- Keeps a switch of at most 300 g from creeping along its 35 x 7.5 top-hat rail. On an upright rail its weight pulls with at most 0.3 x 9.81 = 3 N.
- The rail's lip is 1 mm thick and ends 17.5 mm from the rail's centre line. It lies between the floor of the base's recess and two fixed hooks, 1.3 mm behind that floor. The part presses it onto the hooks.
- The base offers a slot 8.1 mm wide, 18.7 to 19.1 mm from the centre line. It is open at the base's back, 5 mm behind the floor, and closed 2.5 mm behind it.
- A channel 5.6 mm wide, from 9.8 to 19.4 mm, is sunk 0.5 mm into the floor.
- While the switch is hung on, the lip may be pushed right up to the floor.
- It must stay in the base when the switch is off the rail.
- 50,000 a year.

The lip has 0.3 mm of play between floor and hooks, and something springy has to take it up. I use a leaf of 0.4 mm stainless 301 strip, blanked and bent on a multi-slide, which needs no plating.

The leaf is bent through 102 degrees, not 90. At 90 it would lie flush with the recess floor and never touch a lip that rests on the hooks. The extra 12 degrees make its tip stand 1.4 mm proud. When the lip is pushed to the floor, the leaf must sink into the channel. With the foot in the brief's slot, 18.7 mm from the centre line, the bend is in the way. At the lip's end, 17.5 mm from the centre line, its inside stands 0.17 mm behind the floor, and in a channel 0.5 mm deep its crest has only 0.1 mm to move, so a hard push jams it and can bend the strip for good. The foot therefore sits 1 mm further out, at 19.7 to 20.1 mm, which puts the crest beyond the lip's end. I ask the base's designer to move the slot and the wall behind it 1 mm outwards too, to carry the channel on to 20.4 mm and to sink it 0.8 mm into the floor. The crest then has 0.4 mm to move, and needs about 0.2 mm as the bend opens. The push still strains the hard strip to about its yield, so it may set the leaf slightly.

The inside bend radius is 2 mm, five thicknesses, so that the hard strip doesn't crack. The leaf is 5.2 mm wide and has 0.2 mm free at each side.

The foot is 8.2 mm wide, and its shoulders stop at the slot's closed end. Two barbs make it 8.7 mm across, so each bites 0.3 mm into the plastic and no screw is needed. The grip along the rail is to be tested, also after the lip has been pushed to the floor.

The model, in build123d:

```python
"""Rail clip. A leaf that presses the rail's lip against the fixed hooks.

Y counts from the rail's centre line, Z from the base's back towards the recess floor, which is at Z = 5.
"""

from build123d import *

HEIGHT = 61
RAIL_FLOOR = 5
CLIP_T = 0.4
CLIP_W = 5.2
CLIP_FOOT = 8.2
CLIP_FOOT_H = 2.5
CLIP_Y = 19.7  # sets the bend's crest beyond the end of the rail's lip, at 17.5
CLIP_R = 2
CLIP_LEG, CLIP_SET, CLIP_BARB, CLIP_BARB_Z = 6.4, 12, 0.25, 1  # the leg is set 12 degrees towards the rail
CLIP_FOOT_EDGE = ((CLIP_FOOT / 2, CLIP_FOOT_H), (CLIP_FOOT / 2 + CLIP_BARB, CLIP_BARB_Z), (CLIP_FOOT / 2, CLIP_BARB_Z), (CLIP_FOOT / 2, 0))


def end_face(side, y=HEIGHT / 2):
    """A sketch plane across Y, at side * y, that faces the rail's centre line; its y is Z."""
    return Plane((0, side * y, 0), x_dir=(side, 0, 0), z_dir=(0, -side, 0))


mid = CLIP_Y + CLIP_T / 2
with BuildPart() as clip:
    with BuildSketch(Plane.YZ):
        with BuildLine():
            Line((mid, CLIP_FOOT_H), (mid, RAIL_FLOOR - CLIP_R))
            bend = JernArc((mid, RAIL_FLOOR - CLIP_R), (0, 1), CLIP_R + CLIP_T / 2, 90 + CLIP_SET)
            PolarLine(bend @ 1, CLIP_LEG, 180 + CLIP_SET)
        trace(line_width=CLIP_T)
    extrude(amount=CLIP_W / 2, both=True)
    with BuildSketch(end_face(1, CLIP_Y + CLIP_T)):
        Polygon(*[(-x, z) for x, z in CLIP_FOOT_EDGE], *reversed(CLIP_FOOT_EDGE), align=None)
    extrude(amount=CLIP_T)

result = clip.part
```
